To correct its span, a precision balance lowers a built-in 0.95 kg steel weight onto its load post. Design the carrier on the post that receives it. The weight must settle in the same place each time, and must not touch the carrier when parked.

Measure from the post's two pads: their face is y = 0, their M3 threads are at x = ±18.5, z = 0. The weight's axis runs along x at y = 23.5. It is at z = 11 when weighed and z = 13.5 when parked. Carry it by its two necks, 20 mm in diameter, which are free from x = 22.5 to 34 on each side. Between them the weight is 36 mm in diameter. Near the midline stay between z = -8 and 12, clear of screw heads.

The load is 9.3 N, shared by two necks. The part hangs on the weighing cell all the time, near its magnet, so it must be light and non-magnetic. Dry indoor air; 3,000 a year.

Two supports joined across the post make a U, which one strip of sheet gives with two bends. I use 5052-H32 aluminium, 1.52 mm thick, laser-cut and bent on a brake. It bends without cracking, the magnet does not pull it, and it weighs a third of what steel would.

The U is 57 mm wide outside. Its arms therefore stand in the necks with 4.5 mm free on the inner side and 5.5 mm on the outer.

Each arm has a square notch. Its two flanks touch the neck at two points, so the weight rolls to the same place every time. When the weight is parked 2.5 mm higher, it clears the flanks by 2.5 / √2 = 1.8 mm.

The back is 13 mm high, which fits between the screw heads, and has two 3.4 mm holes. Where an arm leaves it, half the weight twists it with 3 x 4.7 x 23 / (13 x 1.52²) = 11 MPa, far below yield. The arms deepen downward under the notches, to make up for what these cut away.

The part in CadQuery (millimetres):

```python
"""Cradle. Here the pads' face is at y = 6.5 and their threads are at z = 21.5, not at 0 as in the brief; the rear is toward +y."""

from math import sqrt
import cadquery as cq

GAUGE = 1.52
BEND_R = 1.6
SHIELD_H = 55.6
GUIDE_REAR = (18.5, -6.5)
PAD_Y = 6.5
WEIGHT_Y = 30
WEIGHT_DROP = 2.5
WEIGHT_D = 38
NECK_D = 20
WEIGHT_Z = SHIELD_H - 1.6 - WEIGHT_D / 2
CRADLE_X, CRADLE_Z, CRADLE_SCREW_Z = 28.5, (16, 29), 21.5

CRADLE_SCREWS = [(s * GUIDE_REAR[0], CRADLE_SCREW_Z) for s in (-1, 1)]


def vee(centre_z, top):
    """Corners, from the rear, of a square notch that seats the weight's neck at that height."""
    apex = centre_z - NECK_D / sqrt(2)
    return [(WEIGHT_Y + top - apex, top, 1), (WEIGHT_Y, apex, 2), (WEIGHT_Y - top + apex, top, 1)]


low, top = CRADLE_Z
end = WEIGHT_Y + 13

# Bent sheet, open to the rear
inside = (
    cq.Workplane("XY", origin=(0, PAD_Y + GAUGE, 0))
    .box(2 * (CRADLE_X - GAUGE), end - PAD_Y, top, centered=(True, False, False))
    .edges("|Z and <Y")
    .fillet(BEND_R)
)
sheet = (
    cq.Workplane("XY", origin=(0, PAD_Y, 0))
    .box(2 * CRADLE_X, end - PAD_Y, top, centered=(True, False, False))
    .edges("|Z and <Y")
    .fillet(BEND_R + GAUGE)
    .cut(inside)
)

# Side profile: corners (y, z, radius)
corners = [
    (PAD_Y, low, 0),
    (15, low, 2),
    (24, low - 4, 3),
    (end, low - 4, 4),
    (end, top, 1),
    *vee(WEIGHT_Z - WEIGHT_DROP, top),
    (PAD_Y, top, 0),
]
side = cq.Workplane("YZ").polyline([(y, z) for y, z, _ in corners]).close().extrude(40, both=True)
for y, z, radius in corners:
    if radius:
        side = side.edges(cq.selectors.NearestToPointSelector((0, y, z))).fillet(radius)

cradle = (
    sheet.intersect(side)
    .copyWorkplane(cq.Workplane("XZ", origin=(0, PAD_Y, 0)))
    .pushPoints(CRADLE_SCREWS)
    .hole(3.4, 2 * GAUGE)
)

result = cradle
```
